Behind a small locked hatch in a robot's rear panel sit the main switch and two emergency releases. They need a housing, 200 a year. Measure from the hatch's centre and the panel's inner face.

- Panel: opening 66 x 56, bonding allowed. A frame tube lies 35.5 behind it, from 18 to 38 below the hatch's centre.
- Hatch: 64 x 54, turning on 3 mm pins 21 to the right and 3 deep. It must stop at 90 degrees.
- Lock: 18 to the left. Its cam turns behind something solid, with its front 10.1 deep.
- Rocker switch: snaps into 13.1 x 19.4, 12 to the right, and reaches 17 behind its seat.
- Door release: 14 deep, two M3 screws at (-28, 20) and (-12, 20), cables leaving upward.
- Brake handle: 14 deep, two M3 screws at (-2.5, -23) and (-2.5, -7), cables leaving downward. It is pulled with about 30 N.

The housing has two depths, pin holes, a catch and cable exits in one small part. At 200 a year a mould with slides wouldn't pay, so it is printed in PA12, which is tough enough for the handle's pull.

The releases sit in a bay 30 deep, where 2 mm of wall and the screw heads still fit in front of the frame tube. The switch's floor lies 18 deep, so the open hatch's tail, which swings in to 14, clears it.

A flange 82 x 68 bonds behind the panel. It is 6 thick, so the hinge pins run in its middle. A lip on the left ends 9.7 deep and the cam turns 0.4 behind it. A rib on the switch's floor stops the open hatch. Openings above and below let the cables out straight.

CAD program (build123d, mm):

```python
"""Switch box. Behind the hatch, with a deep bay for the two hand releases. A rib stops the open hatch, and the lock's cam hooks under a lip.
Origin: the hatch's centre, on the panel's inner face. +X is to the right, +Y up and +Z out of the robot, so depths are negative; UP and FORE name the program's Z and Y."""

import math
from build123d import *

SKIN_T = 3
GAP = 0.3
HATCH_W = 64
HATCH_H = 54
HATCH_PIVOT = (21, -3)
HATCH_PIN = (3, 12)
KEY_LOCK_L = 13
BOX_RIM, BOX_WALL, BOX_DEPTH, BOX_STEP_X, MAIN_SWITCH_AT = 7, 2, 30, 3, (12, 0, -18)
RELEASE_X = -20
RELEASE_SIZE = (24, 15, 14)
RELEASE_AXIS = 9
HANDLE_X = -2.5
HANDLE_SIZE = (10, 25, 10)
HANDLE_PIVOT = (-20, 9)
RELEASE_SCREWS = ((-8, 20), (8, 20))
HANDLE_SCREWS = ((0, -23), (0, -7))
CLEAR = {3: 3.4, 4: 4.5, 5: 5.5, 6: 6.6, 8: 9}
UP = (0, 0, 1)
FORE = (0, 1, 0)
ON = (Align.CENTER, Align.CENTER, Align.MIN)


def at(point, way=UP):
    """A place whose Z axis points that way."""
    return Location(Plane(tuple(point), z_dir=way))


def around(centre, offsets):
    return [(centre[0] + x, centre[1] + y) for x, y in offsets]


BOX_SCREWS = [*around((RELEASE_X, 0), RELEASE_SCREWS), *around((HANDLE_X, 0), HANDLE_SCREWS)]

width, height, stop = HATCH_W + 4, HATCH_H + 2 * GAP, HATCH_PIVOT[0] - HATCH_PIVOT[1]
floor, end = MAIN_SWITCH_AT[2], HANDLE_PIVOT[0] - 7
section = [(-width / 2, 0), (-width / 2, -BOX_DEPTH), (BOX_STEP_X, -BOX_DEPTH), (BOX_STEP_X, floor), (width / 2, floor), (width / 2, 0)]
with BuildPart() as box:
    with BuildSketch():
        RectangleRounded(width + 2 * BOX_RIM, HATCH_H + 2 * BOX_RIM, 6)
    extrude(amount=2 * HATCH_PIVOT[1])
    for grow, mode in ((BOX_WALL, Mode.ADD), (0, Mode.SUBTRACT)):
        with BuildSketch(Plane.XZ):
            Polygon(*[(x + math.copysign(grow, x), z and z - grow) for x, z in section], align=None)
        extrude(amount=height / 2 + grow, both=True, mode=mode)
    with Locations((-width / 2, 0)):
        Box(6, 20, KEY_LOCK_L - SKIN_T - GAP, align=(Align.MIN, Align.CENTER, Align.MAX))
    with Locations((stop - BOX_WALL / 2, 0, floor)):
        Box(BOX_WALL, height, 7, align=ON)
    with Locations(at((HATCH_PIVOT[0], 0, HATCH_PIVOT[1]), FORE)):
        Hole(HATCH_PIN[0] / 2 + 0.05)
    with Locations(MAIN_SWITCH_AT):
        Box(13.1, 19.4, 2 * BOX_WALL, mode=Mode.SUBTRACT)  # rocker switch
    with Locations([(x, y, -BOX_DEPTH) for x, y in BOX_SCREWS]):
        Hole(CLEAR[3] / 2, BOX_WALL)
    with Locations((RELEASE_X, height / 2, RELEASE_AXIS - BOX_DEPTH)):  # ways out for the pull cables
        Box(RELEASE_SIZE[0] - 1, 2 * BOX_WALL, 5, mode=Mode.SUBTRACT)
    with Locations((HANDLE_X, end, -BOX_DEPTH)):
        Box(HANDLE_SIZE[0] + 1, 4 * BOX_WALL, HANDLE_SIZE[2] + 2, align=ON, mode=Mode.SUBTRACT)

result = box.part
```
